- Front half of a robot's upper body cover; 200 a year; wiped daily.
- Datum: floor under the middle; x left, y rear, z up (mm).
- Skirt rim below: z 466, x ±253, y -234. Cap rim above: z 1101, x ±221, y -202. The rear cover meets it at y 0.
- Frame: uprights reach x ±170. M4 tabs at y -115: x ±235 at z 491, x ±208 at z 1064; their screws have captive 12 mm washers.
- Screen glass 270 x 478, centre z 823. Its 322 wide surround sits flat at y -200 from z 557 up; M3 screws at x 0 and ±125, z 564 and 1085.
- Camera hood: 2.9 mm screws at x ±28, z 479; cable at z 520.
- On each flank: pod, M4 at (y, z) -79 and -21, 1006, and -50, 1046, cable at -50, 962; light at -133, 785, two 7 mm pegs 60 apart, three LEDs 16 apart; speaker at -55, 490.

This is a large, light cover that carries only its fittings, so I vacuum form it from 8 mm ABS sheet and rout the screen window afterwards. The tool, with its two ends, stretches the sheet from 0.27 to about 0.70 m², 2.6 times, so the wall ends up about 3 mm thick on average.

It leaves the tool forward. The flanks therefore draw in by 3 degrees from the side seam. The waist can still narrow to x ±196, since narrowing with height doesn't hinder a forward pull. Beside the front uprights about 15 mm stay free inside for light boards and leads.

A flat channel, 328 wide at y -200, seats the surround. Below about z 550 it curves forward to meet the wider skirt. The window is 278 x 486, 4 mm clear of the glass all round.

Frame holes are 7 mm for M4, because a formed sheet may lie 1.5 mm off. Fittings locate on the shell itself and get close holes: 4.5 for the pods, 3.4 for surround and hood, 8 for the light pegs. Seven 5 mm holes a side let the sound out.

The part in CadQuery (millimetres):

```python
"""Front shell."""

import math
import cadquery as cq

WALL = 3  # formed ABS
SIDE_DRAFT = 3  # the flanks draw in from the side seam
GAP = 0.5  # each cover stops so far short of its seam
FACET = 50  # the corner facets, from the front
SHELL_Z = 467
CAP_Z = 1101
BODY_HALF = [(SHELL_Z, 249), (753, 196), (817, 196), (CAP_Z, 220)]
BODY_DEPTH = [(SHELL_Z, 233), (753, 201), (CAP_Z, 201)]
BODY_RIDGE = [(SHELL_Z, 196), (753, 172), (CAP_Z, 172)]
FACE_Y = 200  # floor of the channel that takes the screen's surround, at y -200
BODY_CHANNEL = [(SHELL_Z, 232), (527, FACE_Y), (CAP_Z, FACE_Y)]
RIDGE_RADIUS = [(SHELL_Z, 58), (527, 14), (753, 10), (CAP_Z, 10)]
FLANK_RADIUS = [(SHELL_Z, 74), (753, 14), (CAP_Z, 14)]
CHANNEL_HALF, CHANNEL_RADIUS, WAIST_BLEND, COVE_BLEND = 164, 6, 15, 26
COVER_PLAY = 1.5
COVER_HOLE = 4 + 2 * COVER_PLAY
SCREEN_Z, SCREEN_W, SCREEN_H = 823, 270, 478
BEZEL_SCREWS = [(x, z) for x in (-125, 0, 125) for z in (564, 1085)]
WINDOW_MARGIN, WINDOW_CORNER = 4, 4
POD_Y = -50
POD_SCREWS = [(-29, 1006), (29, 1006), (0, 1046)]
POD_CABLE_Z = 962
LIGHT_Z = 785
LIGHT_Y = -133
LIGHT_PEGS = 60
LED_PITCH = 16
PEG_D = 7
HOOD_SCREW_X = 28
HOOD_SCREW_Z = 479
CAMERA_CABLE_Z = 520
SPEAKER, SPEAKER_Z = (195, -55), 490
SHELL_TABS = (115, 491)
SHELL_TOP_TABS = (115, 1064)


def sin(degrees):
    return math.sin(math.radians(degrees))


def cos(degrees):
    return math.cos(math.radians(degrees))


def tan(degrees):
    return math.tan(math.radians(degrees))


def facing(origin, way, across):
    """A frame whose z points along way."""
    return cq.Location(cq.Plane(origin=origin, xDir=across, normal=way))


def ring(diameter, count, start=0):
    return [(diameter / 2 * cos(start + 360 * k / count), diameter / 2 * sin(start + 360 * k / count)) for k in range(count)]


def outline(corners):
    """A closed wire through corners (x, y) or (x, y, radius)."""
    points, ends, edges = [cq.Vector(*c[:2]) for c in corners], [], []
    for k, (b, corner) in enumerate(zip(points, corners)):
        u, v = (points[k - 1] - b).normalized(), (points[(k + 1) % len(points)] - b).normalized()
        back = corner[2] / math.tan(u.getAngle(v) / 2) if len(corner) > 2 else 0
        ends.append((b + u * back, b + v * back, -u))
    for (start, end, way), following in zip(ends, ends[1:] + ends[:1]):
        edges += [cq.Edge.makeTangentArc(start, way, end)] if start != end else []
        edges += [cq.Edge.makeLine(end, following[0])] if end != following[0] else []
    return cq.Wire.assembleEdges(edges)


def mirrored(half):
    """Corners on +x, then their images on -x."""
    return [*half, *((-c[0], *c[1:]) for c in half[::-1])]


def beside(points, steps):
    """The open line through points, each run moved to its left by its step."""
    ways = [(b - a).normalized() for a, b in zip(points, points[1:])]
    runs = [(p + cq.Vector(-d.y, d.x) * step, d) for p, d, step in zip(points, ways, steps)]
    inner = [p + d * ((q - p).cross(e).z / d.cross(e).z) for (p, d), (q, e) in zip(runs, runs[1:])]
    return [(p.x, p.y) for p in (runs[0][0], *inner, points[-1] + runs[-1][0] - points[-2])]


def along(knots, z, blend=WAIST_BLEND):
    """The size at height z, on straight runs between knots that blend into each other."""
    rates = [(b[1] - a[1]) / (b[0] - a[0]) for a, b in zip(knots, knots[1:])]
    size = knots[0][1] + rates[0] * (z - knots[0][0])
    for (knot, _), before, after in zip(knots[1:], rates, rates[1:]):
        past, t = z - knot, (z - knot) / (blend or 1)
        size += (after - before) * (0 if past <= -blend else past if past >= blend else blend * (3 + 8 * t + 6 * t**2 - t**4) / 16)
    return size


def flank_x(half, y):
    return half - tan(SIDE_DRAFT) * abs(y)


def facet_corners(half, depth, ridge):
    """Ridge, flank corner and side seam of the body's front left quarter."""
    x = (half - tan(SIDE_DRAFT) * (depth + ridge * tan(FACET))) / (1 - tan(SIDE_DRAFT) * tan(FACET))
    return [(ridge, -depth), (x, (x - ridge) * tan(FACET) - depth), (half, 0)]


def body_corners(z):
    floor = -along(BODY_CHANNEL, z, COVE_BLEND)
    return [(0, floor), (CHANNEL_HALF, floor), *facet_corners(along(BODY_HALF, z), along(BODY_DEPTH, z), along(BODY_RIDGE, z))]


def body_line(z, wall=0):
    """Corners of the upper body's section at z, wall deep under the skin, from the channel to the side seam."""
    here, above = ([cq.Vector(*p) for p in body_corners(height)] for height in (z, z + 1))
    leans = [((c + d - a - b) * 0.5).cross((b - a).normalized()).z for a, b, c, d in zip(here, here[1:], above, above[1:])]
    _, channel, ridge, flank, seam = beside(here, [wall * math.hypot(1, lean) for lean in leans])
    return [
        (*channel, CHANNEL_RADIUS + wall),
        (*ridge, along(RIDGE_RADIUS, z, COVE_BLEND) - wall),
        (*flank, along(FLANK_RADIUS, z) - wall),
        (seam[0] - tan(SIDE_DRAFT) * (seam[1] + GAP), -GAP),
    ]


def wall_section(outer, inner):
    return outline(mirrored(outer[::-1]) + mirrored(inner[::-1])[::-1])


def on_flank(knots, y, z, side=1):
    """A frame on the skin's flank: z points out, x lies level."""
    lean = (along(knots, z + 1, 0) - along(knots, z, 0)) * cos(SIDE_DRAFT)
    out = cq.Vector(side * cos(SIDE_DRAFT), math.copysign(sin(SIDE_DRAFT), y), -lean)
    return facing((side * flank_x(along(knots, z, 0), y), y, z), out, cq.Vector(0, 0, 1).cross(out))


def on_front(x, z):
    return facing((x, -FACE_Y, z), (0, -1, 0), (1, 0, 0))


def on_cove(x, z):
    slope = along(BODY_CHANNEL, z + 1, COVE_BLEND) - along(BODY_CHANNEL, z, COVE_BLEND)
    return facing((x, -along(BODY_CHANNEL, z, COVE_BLEND), z), (0, -1, -slope), (1, 0, 0))


SHELL_SCREWS = [on_flank(BODY_HALF, -y, z, side) for y, z in (SHELL_TABS, SHELL_TOP_TABS) for side in (1, -1)]
HOOD_FIXINGS = [on_cove(side * HOOD_SCREW_X, HOOD_SCREW_Z) for side in (-1, 1)]


def body_heights():
    return [SHELL_Z + (CAP_Z - GAP - SHELL_Z) * k / 48 for k in range(49)]


def shell_wall():
    return cq.Solid.makeLoft([wall_section(body_line(z), body_line(z, WALL)).moved(cq.Location((0, 0, z))) for z in body_heights()])


def front_shell_holes():
    """Place and diameter of each drilled hole."""
    holes = [(p, COVER_HOLE) for p in SHELL_SCREWS] + [(on_front(x, z), 3.4) for x, z in BEZEL_SCREWS]
    holes += [(p, 3.4) for p in HOOD_FIXINGS] + [(on_cove(0, CAMERA_CABLE_Z), 12)]
    for side in (1, -1):
        holes += [(on_flank(BODY_HALF, POD_Y + y, z, side), 4.5) for y, z in POD_SCREWS]
        holes += [(on_flank(BODY_HALF, POD_Y, POD_CABLE_Z, side), 12)]
        light = on_flank(BODY_HALF, LIGHT_Y, LIGHT_Z, side)
        holes += [(light * cq.Location((end * LIGHT_PEGS / 2, 0, 0)), PEG_D + 1) for end in (-1, 1)]
        holes += [(light * cq.Location((k * LED_PITCH, 0, 0)), 11) for k in (-1, 0, 1)]
        speaker = on_flank(BODY_HALF, SPEAKER[1], SPEAKER_Z, side)
        holes += [(speaker * cq.Location((x, y, 0)), 5) for x, y in [(0, 0), *ring(20, 6)]]
    return holes


def drills(holes):
    return cq.Compound.makeCompound(
        [cq.Solid.makeCylinder(d / 2, 4 * WALL, cq.Vector(0, 0, -2.5 * WALL)).moved(place) for place, d in holes]
    )


SCREEN_WINDOW = (SCREEN_W + 2 * WINDOW_MARGIN, SCREEN_H + 2 * WINDOW_MARGIN)


def screen_window():
    return (
        cq.Workplane("XY")
        .box(SCREEN_WINDOW[0], 4 * WALL, SCREEN_WINDOW[1])
        .edges("|Y")
        .fillet(WINDOW_CORNER)
        .translate((0, -FACE_Y, SCREEN_Z))
    )


window = screen_window()
holes = front_shell_holes()

result = cq.Workplane(obj=shell_wall()).cut(window).cut(drills(holes))
```
